- A toy tanker needs a ladder up the right side of its tank. It must stay on while the tank is closed, and children will hook fingers behind it.
- Datum: x from the centre line, y forward from the rear axle, z from the floor.
- Tank side: widest at x = 26.3, at the seam z = 64.5 between its two halves; the wall is 1.4 mm thick. The lower half has two notches, open upward at the seam, 2.8 mm wide and 2.6 mm deep, at y = 12.5 and 24.5. The upper half closes them.
- Tank rail on top: outer face at x = 18.1, with two hexagonal holes at y = 15.5 and 21.5, z = 83, 2.3 mm across flats and ending at x = 15.1.
- The truck's mudguard and step below reach z = 47.
- Load: a 67 N pull outward, possibly all on one side.
- It is fitted to the upper half first, before the lower half closes.

A finger behind the ladder pulls it away from the tank, and a press fit alone would let go. So each upright carries a T-shaped lug, which the tank's halves shut in at the seam. One neck, 2.5 by 2.4 mm less its chamfers, takes the whole pull at 67 / 5.7 = 12 MPa. The heads are 5.2 mm wide behind the 2.8 mm notches, but only 1.6 mm high and 1.4 mm thick. So the neck pulls on its head at 67 / (2.5 x 1.6) = 17 MPa, and the head's two sides shear at 67 / (2 x 1.4 x 1.6) = 15 MPa. Each side also bends, as it bears on the tank's wall about 0.75 mm out from the neck: 33.5 x 0.75 / (1.6 x 1.4² / 6) = 48 MPa. PP yields at about 30 MPa in tension and 17 MPa in shear: the neck holds, but the head as drawn is too weak, and its sides could fold and slip out through the notch. It must become 2.2 mm thick, grown inward, where the tank has room; its sides then bend at 33.5 x 0.75 / (1.6 x 2.2² / 6) = 19 MPa and shear at 67 / (2 x 2.2 x 1.6) = 9.5 MPa.

At the top two 2.4 mm pegs press 2.8 mm deep into the hexagonal holes, with 0.1 mm of interference on the flats. They hold the ladder in place while the tank is being closed.

PP suits a thin part that stands proud: it bends where a stiffer plastic might snap. The uprights are 2.6 mm round, 12 mm apart, and bend over the tank's shoulder on a 5 mm radius. Five 2 mm rungs join them. The mould parts along the middle of the uprights, and fingers of the cavity form the backs of pegs and lugs, so it needs no slides.

The model, in build123d:

```python
"""Ladder. Two round rails that bend over the tank's shoulder, five rungs, a top bar, two pegs and two T-lugs."""

import math
from build123d import *

WALL = 1.4
DRAFT = 1
PLAY = 0.3
TANK_HALF = 26.3
SEAM_Z = 64.5
RAIL_OUT = 18
LADDER_X, LADDER_RAILS, LADDER_FOOT, LADDER_TOP_X = 27.7, (12.5, 24.5), 52, 18.5
LADDER_BEND_Z, LADDER_BEND_R, LADDER_BEND = 77, 5, 78
LADDER_D, RUNG_D, RUNGS, RUNG_FOOT, RUNG_PITCH = 2.6, 2, 5, 56, 5.2
LADDER_PEGS = (15.5, 21.5)
LADDER_PEG_D = 2.4
LADDER_PEG_ROOT = 20.7
LADDER_PEG_END = 15.3
NECK_HALF, NECK_H, NECK_PLAY, T_HEAD_HALF, T_HEAD_X = 1.25, 2.4, 0.1, 2.6, TANK_HALF - WALL - PLAY  # T-lugs, shut in at the tank's seam


def tan(degrees):
    return math.tan(math.radians(degrees))


def outline(corners, plane=Plane.XY, inset=0):
    """A sketch through corners (u, v) or (u, v, radius)."""
    with BuildSketch(plane) as sketch:
        Polygon(*[corner[:2] for corner in corners], align=None)
        for u, v, *radius in corners:
            if radius:
                fillet(sketch.vertices().sort_by_distance((u, v, 0))[0], radius[0])
        if inset:
            offset(amount=-inset, kind=Kind.INTERSECTION)
    return sketch.sketch


def across(corners, x0, x1, inset=0):
    """A side profile (y, z), extruded from x0 to x1."""
    with BuildPart() as prism:
        extrude(outline(corners, Plane.YZ.offset(x0), inset), x1 - x0, dir=(1, 0, 0))
    return prism.part


def along(corners, y0, y1):
    """A cross section (x, z), extruded from y0 to y1."""
    with BuildPart() as prism:
        extrude(outline(corners, Plane.XZ.offset(-y0)), y1 - y0, dir=(0, 1, 0))
    return prism.part


def turned(corners):
    """A profile (radius, z), revolved about z."""
    with BuildPart() as solid:
        revolve(outline(corners, Plane.XZ), Axis.Z)
    return solid.part


def block(x0, x1, y0, y1, z0, z1, corner=0, edge=0, draft=DRAFT, inset=0):
    """A block that stands on its outline at z0 and tapers toward z1; corner is one radius or (rear, front), edge rounds the end at z1."""
    upward = z1 > z0
    rear, front = [[r - inset] if r > inset + 0.3 else [] for r in (corner if isinstance(corner, tuple) else (corner, corner))]
    x0, x1, y0, y1 = x0 + inset, x1 - inset, y0 + inset, y1 - inset
    with BuildPart() as solid:
        plan = outline([(x0, y0, *rear), (x1, y0, *rear), (x1, y1, *front), (x0, y1, *front)], Plane.XY.offset(z0))
        extrude(plan if upward else -plan.face(), abs(z1 - z0) - inset, taper=draft)
        if edge > inset:
            fillet(solid.faces().sort_by(Axis.Z)[-1 if upward else 0].edges(), edge - inset)
    return solid.part


def facing(at, way):
    """The place of a round piece whose z axis points that way."""
    return Plane(at, z_dir=way).location


def rod(start, end, d, draft=0, lead_in=0):
    """A round pin or hole, d across at its start."""
    way = Vector(end) - Vector(start)
    tip = d / 2 - way.length * tan(draft)
    nose = [(tip, way.length - lead_in), (tip - lead_in, way.length)] if lead_in else [(tip, way.length)]
    return turned([(0, 0), (d / 2, 0), *nose, (0, way.length)]).moved(facing(start, way))


def ladder_path():
    """Foot; start, middle and end of the bend; and top end of a rail, as (x, z)."""
    on_bend = lambda a: (LADDER_X - LADDER_BEND_R * (1 - math.cos(math.radians(a))), LADDER_BEND_Z + LADDER_BEND_R * math.sin(math.radians(a)))
    x, z = on_bend(LADDER_BEND)
    return (LADDER_X, LADDER_FOOT), on_bend(0), on_bend(LADDER_BEND / 2), (x, z), (LADDER_TOP_X, z + (x - LADDER_TOP_X) / tan(LADDER_BEND))


*_, end, tip = ladder_path()
r, run, upright, (rear, front) = LADDER_D / 2, math.dist(end, tip), LADDER_BEND_Z - LADDER_FOOT, LADDER_RAILS
slope, lug_top = Location((end[0], 0, end[1]), (0, -LADDER_BEND, 0)), SEAM_Z - NECK_PLAY
with BuildPart() as rail:
    with BuildSketch(Plane((LADDER_X, 0, LADDER_BEND_Z))):
        Circle(r)
    revolve(axis=Axis((LADDER_X - LADDER_BEND_R, 0, LADDER_BEND_Z), (0, -1, 0)), revolution_arc=LADDER_BEND)
    add(turned([(0, 0), (r, 0), (r, upright, 0.8), (0, upright)]).moved(Location((LADDER_X, 0, LADDER_BEND_Z), (180, 0, 0))))
    add(rod((0, 0, 0), (0, 0, run), LADDER_D).moved(slope))
with BuildPart() as pegs:
    add([rod((LADDER_PEG_ROOT, y, tip[1]), (LADDER_PEG_END, y, tip[1]), LADDER_PEG_D, lead_in=0.3) for y in LADDER_PEGS])
    split(bisect_by=Plane(slope * Plane.YZ.offset(r - 0.05).location), keep=Keep.BOTTOM)
with BuildPart() as ladder:
    with Locations(*[(0, y, 0) for y in LADDER_RAILS]):
        add(rail.part)
    with Locations(*[(LADDER_X, 0, RUNG_FOOT + k * RUNG_PITCH) for k in range(RUNGS)]):
        add(rod((0, rear, 0), (0, front, 0), RUNG_D))
    add(along([(0, run - LADDER_D), (r - 0.05, run - LADDER_D, 1), (r - 0.05, run), (-0.4, run)], rear, front).moved(slope))  # flat underneath
    add(block(RAIL_OUT + 0.15, tip[0] + PLAY, rear, front, tip[1] - 0.4, tip[1] + r - 0.05, draft=0))  # the bar's edge lies against the tank's rail
    add(pegs.part)
    for y in LADDER_RAILS:  # the necks are chamfered to find their notches
        left, right, lug_foot = y - NECK_HALF, y + NECK_HALF, lug_top - NECK_H
        add(across([(left, lug_top), (right, lug_top), (right, lug_foot + 0.6), (right - 0.5, lug_foot), (left + 0.5, lug_foot), (left, lug_foot + 0.6)], T_HEAD_X, LADDER_X))
        add(block(T_HEAD_X - WALL, T_HEAD_X, y - T_HEAD_HALF, y + T_HEAD_HALF, lug_top - 0.1, lug_foot + 0.7, draft=0))

result = ladder.part
```
